A crawler's trailing wheel must roll on steel and cling to it. It has a ring magnet, magnetised along the axle, and one of these parts on each side of it leads the magnetism to the steel and is the tread.

- Magnet: N42, 75 mm outside, 20 mm inside, 30 mm thick. It is brittle and must not be squeezed. A PVC guard of 78 mm outside covers its rim.
- Both parts sit on a bronze sleeve with seats of 16.04 mm. They stop against its collar, whose faces are 15.1 mm from the wheel's middle.
- The axle runs 40 mm above the steel.
- The fork's cheeks stand 28 mm from the wheel's middle.
- On bare steel the wheel pulls up to 1.8 kN.
- Seawater, grit and weld caps. Twelve a year.

The part has to carry flux, which rules out most stainless steels. Mild steel S235 does it cheaply, and nickel plating slows the rust.

It is a plain turned disc of 80 mm, so its rim stands 2.5 mm proud of the magnet, and 1 mm proud of the guard, and takes the rolling contact. At 12.5 mm thick it ends 27.6 mm from the wheel's middle, 0.4 mm short of the fork.

The flux could use more. Averaged round the magnet's rim, it passes through π x 75 x 12.5 = 2,945 mm², against the magnet's face of 4,104 mm². That average would reach about 1.8 T only with 1.3 T at the face, which is all that N42 has. But the steel lies only below the wheel, so the flux crowds downward. That of the face's upper half, 2,052 mm², has to pass the axle through (80 - 16) x 12.5 = 800 mm², which reaches 1.8 T with only 0.7 T at the face. On bare steel the disc therefore saturates and part of the flux leaks away; the fork leaves no room for a thicker one.

The 16 mm bore presses onto the sleeve with 0.04 mm of interference, up to the collar. Chamfers of 0.5 mm lead it on, and 1 mm chamfers ease the tread's edges.

The part in build123d (millimetres):

```python
"""Caster disc. Z = 0 is its face on the sleeve's collar, 15.1 mm from the wheel's middle; Z points outward."""

from build123d import *

LEAD_IN = 0.5
CASTER_D = 80
CASTER_DISC_T = 12.5
CASTER_BORE = 16


def turned(*corners):
    """Revolves a half section about Z. A corner is (diameter, z), or (diameter, z, chamfer)."""
    spots, line = [Vector(c[0] / 2, c[1]) for c in corners], []
    for k, corner in enumerate(corners):
        beside = (spots[k - 1], spots[(k + 1) % len(spots)])
        line += [spots[k] + (p - spots[k]).normalized() * corner[2] for p in beside] if corner[2:] else [spots[k]]
    with BuildSketch(Plane.XZ, mode=Mode.PRIVATE) as half:
        Polygon(*line, align=None)
    revolve(half.sketch, Axis.Z)


with BuildPart() as disc:
    turned((CASTER_BORE, 0, LEAD_IN), (CASTER_D, 0, 1), (CASTER_D, CASTER_DISC_T, 1), (CASTER_BORE, CASTER_DISC_T, LEAD_IN))

result = disc.part
```
